Rear half of the cover between a robot's chest and its hips. It turns with the torso, ±90°, above a fixed hip cover.

- Datum: waist axis, at the underside of the torso's base plate. The plate is 142 × 140 mm and 10 mm thick.
- Fixing: two M3 × 10 screws from behind into the plate's rear edge, at x ±40, 5 mm up, 70 mm behind the axis.
- Front half: meets this one on the plane through the axis. Four 2.9 × 13 mm tapping screws go into it from behind, at x ±84, 24 mm up, and x ±58, 36 mm down.
- Hip cover: its flat top edge is 52 mm below the datum, 154 mm wide and 140 mm deep.
- Chest cover: its lower edge is 40 mm above the datum, 208 mm wide and deep. At the rear its middle 151 mm is cut away for the battery bay, which is 137 mm wide and has its underside 41 mm above the datum.
- Load: hand pressure. 30 needed a year.

The cover has to grow from a narrow waist to a broad chest in 90 mm, round a nearly square plate. Powder printing in PA12 gives that shape without a mould; the wall is 3 mm and painted.

The plate's corners decide the section. At the plate's level the inside is about 184 mm across. An ellipse of that size would cut into the corners at x 71, y 70, so the outline changes there from near-oval to a rounded square, and clears them.

The lower edge is flat and stops 1 mm above the hip cover, to let the torso turn without touching; as drawn, hand pressure closes that gap. The upper edge stops 0.5 mm below the chest and 1.5 mm below the battery bay.

Bosses 9 mm across reach in to the plate and to the front half. All screws sit in 6.2 mm wells on a 3 mm floor, reached from behind. Short spigots on the four front bosses line up the halves.

The fixing is too weak as drawn. Both halves hang from the two bosses at the plate's rear edge, which are tubes 9 mm outside and 6.2 mm inside, about 20 mm long (250 mm⁴ each, PA12 at 1700 MPa). A hand that presses down on the front with 10 N, some 180 mm away, tilts the cover by 1800 × 20 / (2 × 250 × 1700) = 0.042 rad. That would lower the front's bottom edge by about 7 mm, and there is 1 mm. The front half has no hold on the plate yet. Before the pair is made, its designer must give it two forked ribs inside, at x ±40 and 6 mm thick, with 4 mm prongs that slip 6 mm over the plate's front edge with 0.2 mm of play above and below. The upper prongs would then land on the plate after 0.2 mm. Each would carry 10 × 180 / 140 / 2 = 6.4 N and bend by 6.4 × 6³ / (3 × 1700 × 32) = 0.01 mm, which would leave about 0.8 mm of the gap. This half goes on first, so the prongs can slide onto the plate as the front meets it.

The part in FreeCAD (millimetres):

```python
"""Belly back. Heights (z) are above the floor, so the brief's datum is at z = 1050; +y points to the rear."""

import math
import FreeCAD as App
import Part
from FreeCAD import Vector

WAIST_Z = 1050
CLEAR = {3: 3.4}  # ISO 273 medium
BASE_T = 10
SIDE_Y = 70
WALL = 3
BOSS_D = 9
WELL_D = 6.2
BOSS_FLOOR = 3
SPIGOT = (6, 1.5)
BELLY_ROWS = [(999, 73, -70, 70, 2.2), (1020, 74, -71, 71, 2.2), (1035, 80, -77, 77, 2.3), (1046, 94, -94, 94, 2.8), (1065, 101, -102, 102, 3.2), (1089.5, 104, -104, 104, 3.4)]
POSTS = {
    "belly": ([(s * x, z) for s in (-1, 1) for x, z in ((84, 1074), (58, 1014))], [(x, WAIST_Z + BASE_T / 2, SIDE_Y) for x in (-40, 40)]),
}


def rod(d, start, end):
    way = Vector(*end) - Vector(*start)
    return Part.makeCylinder(d / 2, way.Length, Vector(*start), way)


FAR = 200


def section(z, half, front, back, n):
    """A closed curve at height z, widest at y = 0."""
    points = []
    for k in range(24):
        c, s = -math.sin(k * math.pi / 12), math.cos(k * math.pi / 12)
        reach = (abs(c) ** n + abs(s) ** n) ** (-1 / n)
        points.append(Vector(half * reach * c, (back if s > 0 else -front) * reach * s, z))
    curve = Part.BSplineCurve()
    curve.interpolate(Points=points, PeriodicFlag=True, Parameters=[float(k) for k in range(25)])
    return Part.Wire([curve.toShape()])


def evenly(rows):
    """Rows at even steps, on curves that pass through the given ones and never overshoot them."""
    steps = [math.hypot(b[0] - a[0], max(abs(v - u) for u, v in zip(a[1:4], b[1:4]))) for a, b in zip(rows, rows[1:])]
    rates = [[(v - u) / h for u, v in zip(a, b)] for a, b, h in zip(rows, rows[1:], steps)]
    slopes = [rates[0], *([2 * p * q / (p + q) if p * q > 0 else 0 for p, q in zip(a, b)] for a, b in zip(rates, rates[1:])), rates[-1]]
    marks = [sum(steps[:k]) for k in range(len(steps) + 1)]
    count, out = min(max(round(sum(steps) / 12), 12), 24), []
    for i in range(count):
        run = i * marks[-1] / (count - 1)
        k = max(j for j in range(len(steps)) if marks[j] <= run)
        t, h = (run - marks[k]) / steps[k], steps[k]
        out.append([(1 + 2 * t) * (1 - t) ** 2 * a + t * (1 - t) ** 2 * h * p + t * t * (3 - 2 * t) * b + t * t * (t - 1) * h * q
                    for a, b, p, q in zip(rows[k], rows[k + 1], slopes[k], slopes[k + 1])])
    return out


def lofted(rows, wall=0):
    """The smooth solid through rows; with a wall, the room inside it, which runs past the ends."""
    rows = evenly(rows)
    if wall:
        inner = []
        for k, row in enumerate(rows):
            a, b = rows[max(k - 1, 0)], rows[min(k + 1, len(rows) - 1)]
            leans = [math.atan2(abs(b[i]) - abs(a[i]), b[0] - a[0]) for i in (1, 2, 3)]
            rise = wall * sum(map(math.sin, leans)) / 3
            sides = [math.copysign(abs(row[i]) - (wall - rise * math.sin(lean)) / math.cos(lean), row[i]) for i, lean in zip((1, 2, 3), leans)]
            inner.append([row[0] + rise, *sides, *row[4:]])
        for end, near, way in ((0, 1, -1), (-1, -2, 1)):
            share = (rows[end][0] + way - inner[near][0]) / (inner[end][0] - inner[near][0])
            inner[end] = [a + (b - a) * share for a, b in zip(inner[near], inner[end])]
        rows = inner
    return Part.makeLoft([section(*row) for row in rows], True, False, False, 8)


def hollow(outer, room, key):
    """The outer body less the room, with the bosses for its screws left standing."""
    meet, hold = POSTS[key]
    bosses = [rod(BOSS_D, (x, -FAR, z), (x, FAR, z)) for x, z in meet] + [rod(BOSS_D, (x, y, z), (x, FAR, z)) for x, z, y in hold]
    return outer.cut(room.cut(bosses))


def back_half(shell, key, parting=0):
    meet, hold = POSTS[key]
    seats = [(x, y + BOSS_FLOOR, z) for x, z, y in [*((x, z, parting) for x, z in meet), *hold]]
    half = shell.cut(Part.makeBox(2 * FAR, FAR + parting, 12 * FAR, Vector(-FAR, -FAR, -3 * FAR)))
    half = half.fuse([rod(SPIGOT[0], (x, parting - SPIGOT[1], z), (x, parting, z)) for x, z in meet])
    half = half.cut([rod(WELL_D, (x, y, z), (x, y + FAR, z)) for x, y, z in seats])
    return half.cut([rod(CLEAR[3], (x, y, z), (x, y - BOSS_FLOOR - SPIGOT[1], z)) for x, y, z in seats])


belly_shell = hollow(lofted(BELLY_ROWS), lofted(BELLY_ROWS, WALL), "belly")

result = back_half(belly_shell, "belly")
Part.show(result)
```
